This part holds the idler's axle under the tension slide of a band saw, and lets the fitter tilt the wheel slightly until the blade tracks.

Datum: the wheel's axis and the slide's underside. Across the underside, centred on the axis, runs a slot 12.7 mm wide and 3.2 mm deep. Three M10 screws come down through the slide and reach 14 mm below it: one 27 mm from the axis on the side away from the drive wheel, two 29 mm toward the drive wheel and 15 mm to each side.

The axle's end is 22.04 mm in diameter and reaches from 1 to 19 mm below the underside, where its collar begins. The blade pulls with 6 kN toward the drive wheel, 43 mm below the underside.

The slide travels 6 mm each way over an opening of 92 x 62.8 mm. At mid-travel the opening reaches 45 mm from the axis on the side away from the drive wheel and 47 mm toward it. Some coolant gets here. 2,000 a year.

The block has to rock and still take the full pull, so a ridge does both. It is 12.6 mm wide and 3.7 mm high, and the slot is 3.2 mm deep. The block therefore stands 0.5 mm off the slide and can tilt about 0.8° each way as the screws are set.

The ridge's side carries the blade's pull: 6,000 / (32.8 x 3.2) = 57 N/mm².

The pull acts 44.6 mm below the ridge's middle and tries to tip the block. While the ridge bears on its edge toward the drive wheel, the single screw holds it with 6,000 x 44.6 / 33.3 = 8 kN. Tilted the other way, the ridge bears on its other edge, and the screw needs 6,000 x 44.6 / 20.7 = 13 kN. Beside the ridge this bends the 18.5 mm thickness to about 143 N/mm². C45 carries that, and holds the M10 threads and the pressed axle in its 22 mm bore.

The block is 79 mm long. A length of 80 mm with 6 mm of travel each way fills the opening and leaves no clearance: at full travel an end touches the edge, and with the block tilted it touches up to 0.2 mm sooner. At 79 mm the block keeps 0.5 mm at each end, and 0.5 - 0.2 = 0.3 mm when tilted, which is left for the saw's tolerance. It is sawn from 50.8 mm wide flat bar, milled down on both sides of the ridge, and blackened.

The part in FreeCAD (millimetres):

```python
"""Axle block. The wheel's axis is at x = -578, y = 130, the slide's underside at z = 43; the drive wheel lies toward +x."""

import FreeCAD as App
import Part
from FreeCAD import Vector

WHEEL_R = 130
WHEEL_CENTRES = 647
DRIVE_U = 69
IDLER_U = DRIVE_U - WHEEL_CENTRES
SLIDE_N = (43, 77)
SLIDE_SCREW_US = [(-605, WHEEL_R), (-549, WHEEL_R - 15), (-549, WHEEL_R + 15)]
AXLE_BLOCK_U, AXLE_BLOCK_HALF, AXLE_BLOCK_N = (-616.5, -537.5), 25.4, 24  # its ends stay 0.5 clear of the opening at full travel


def block(x, y, z):
    return Part.makeBox(x[1] - x[0], y[1] - y[0], z[1] - z[0], Vector(x[0], y[0], z[0]))


def holes(d, start, end, places):
    return [Part.makeCylinder(d / 2, end - start, Vector(x, y, start)) for x, y in places]


ROCKER_W = 12.7
ROCKER_TOP = AXLE_BLOCK_N + 22.2
ROCKER_GAP = 0.5
SLIDE_PLAY = 0.05
AXLE_SEAT = 22

sides, half = (WHEEL_R - AXLE_BLOCK_HALF, WHEEL_R + AXLE_BLOCK_HALF), ROCKER_W / 2 - SLIDE_PLAY

# its ridge takes the blade's pull; the three screws rock it there to track the blade
carrier = block(AXLE_BLOCK_U, sides, (AXLE_BLOCK_N, SLIDE_N[0] - ROCKER_GAP))
carrier = carrier.fuse(block((IDLER_U - half, IDLER_U + half), sides, (AXLE_BLOCK_N, ROCKER_TOP)))
carrier = carrier.removeSplitter()
carrier = carrier.cut(holes(10, AXLE_BLOCK_N, ROCKER_TOP, SLIDE_SCREW_US))
carrier = carrier.cut(holes(AXLE_SEAT, AXLE_BLOCK_N, ROCKER_TOP, [(IDLER_U, WHEEL_R)]))

result = carrier.removeSplitter()
Part.show(result)
```
